The drone stands on two skids, level aluminium tubes 18 mm in diameter with open ends. Each end needs a foot that closes it, softens the touchdown and keeps the metal off the ground.

Take the centre of the tube's end face as origin. The last 148 mm of tube are free; then comes the joint to the leg. On hard ground the tube's underside must stay at least 3 mm clear. A heavy landing on one skid puts 408 N on each of its two feet. The foot also slides over stubble and gravel, mostly lengthwise, and must not be dragged off.

Temperatures run from frost to 40 °C, with sun, mud and diluted pesticide. Brands will swap worn ones in the field and would like to do it without tools. 1,600 a year.

Grip, softness and weather resistance together call for rubber, and EPDM stands sun and water-based pesticide. A closed cap, pressed in a mould, needs no fastener.

The bore is 17 mm on an 18 mm tube. The rubber is stretched by about 6 % and holds by its own grip over 52 mm of length, so it pushes on and pulls off by hand.

Outside it is 26 mm across, which leaves 4 mm between the tube and hard ground. The end is closed by 4 mm of rubber and its edge is rounded to 7 mm, so that it rides over stubble when the drone slides. Towards the leg the outside tapers over 16 mm to a 1.5 mm lip. A thick step there would catch and peel the cushion off when it slides backwards.

Two shallow grooves, one where the taper ends and one on the end face, complete the shape.

The model, in build123d:

```python
"""Skid cushion. Origin on the skid's end; the mouth is at -z. A groove runs round it where the taper ends, and another round the middle of its end."""

from build123d import *

LEAD_IN = 0.5
SKID_Z = 13
LEG_D = 18
CUSHION_L, CUSHION_FLOOR, CUSHION_GRIP, CUSHION_TAPER = 56, 4, 1, 16
CUSHION_GROOVE, CUSHION_RING_D = (3, 0.6), 7


def outline(corners, plane=Plane.XY, radius=0):
    with BuildSketch(plane) as sketch:
        Polygon(*corners, align=None)
        if radius:
            fillet(sketch.vertices(), radius)
    return sketch.sketch


bore, mouth, (wide, deep), ring = (LEG_D - CUSHION_GRIP) / 2, CUSHION_FLOOR - CUSHION_L, CUSHION_GROOVE, CUSHION_RING_D / 2
waist = mouth + CUSHION_TAPER
with BuildPart() as cushion:
    revolve(outline([(0, 0), (bore, 0), (bore, mouth + LEAD_IN), (bore + LEAD_IN, mouth), (bore + 2, mouth),
                     (SKID_Z, waist), (SKID_Z - deep, waist + wide / 2), (SKID_Z, waist + wide), (SKID_Z, CUSHION_FLOOR),
                     (ring + wide / 2, CUSHION_FLOOR), (ring, CUSHION_FLOOR - deep), (ring - wide / 2, CUSHION_FLOOR), (0, CUSHION_FLOOR)], Plane.XZ), Axis.Z)
    fillet(cushion.edges().filter_by(GeomType.CIRCLE).group_by(Axis.Z)[-1].sort_by(SortBy.RADIUS)[-1], 7)

result = cushion.part
```
